When a pool robot's pump stops, dirt must not fall back through the suction slot. We need a non-return flap for it.

The slot is 112 × 24 mm with a raised flat rim about 2 mm wide. Datum: the slot's centre on top of that rim, X lengthwise. Along one long side, two posts with 2.3 mm cored holes stand level with the rim at X = ±40, Y = -19, and a bar 8 mm wide, centred at Y = -19.5, can clamp the flap there.

With the pump on, 8 m³/h rises through the slot and must push the flap open to about 45°. Filter pleats hang 27.8 mm above the rim, and the flap may not touch them. With the pump off, it has to close and carry up to 1 kg of wet dirt and the draining water. Chlorinated water and sand; 30,000 a year.

A flap that bends needs no hinge pin for sand to jam. I cut it from 2 mm EPDM sheet, which stands chlorinated water; a flat outline needs only a steel-rule die and no mould.

It measures 120 × 41 mm and overlaps the slot by 4 mm at both ends and at the free edge, so it bridges the slot when dirt lies on it. Two 3.2 mm holes take the screws through the clamping bar.

The free length from the bar is 31.5 mm. Opened to 45° its tip stands about 24 mm above the rim, under the pleats at 27.8 mm. The flow enters at 0.83 m/s; its dynamic pressure of 0.34 kPa on the slot's 2,700 mm² gives about 0.9 N to lift the flap. Whether that opens it fully is to be tested. The dirt's own weight helps to close it.

The model, in CadQuery:

```python
"""Inlet flap."""

import cadquery as cq

CLEAR = {2.9: 3.2, 3.5: 3.9, 4.2: 4.6}
INLET = (112, 24)
FLAP_T = 2
FLAP_SCREWS = [(x, -19) for x in (-40, 40)]

FLAP_SIZE = (INLET[0] / 2 + 4, -25, INLET[1] / 2 + 4)    # half length, clamped edge, free edge

result = (
    cq.Workplane("XY", origin=(0, (FLAP_SIZE[1] + FLAP_SIZE[2]) / 2, 0))
    .rect(2 * FLAP_SIZE[0], FLAP_SIZE[2] - FLAP_SIZE[1])
    .extrude(FLAP_T)
    .edges("|Z")
    .fillet(3)
    .cut(cq.Workplane("XY").pushPoints(FLAP_SCREWS).circle(CLEAR[2.9] / 2).extrude(FLAP_T))
)
```
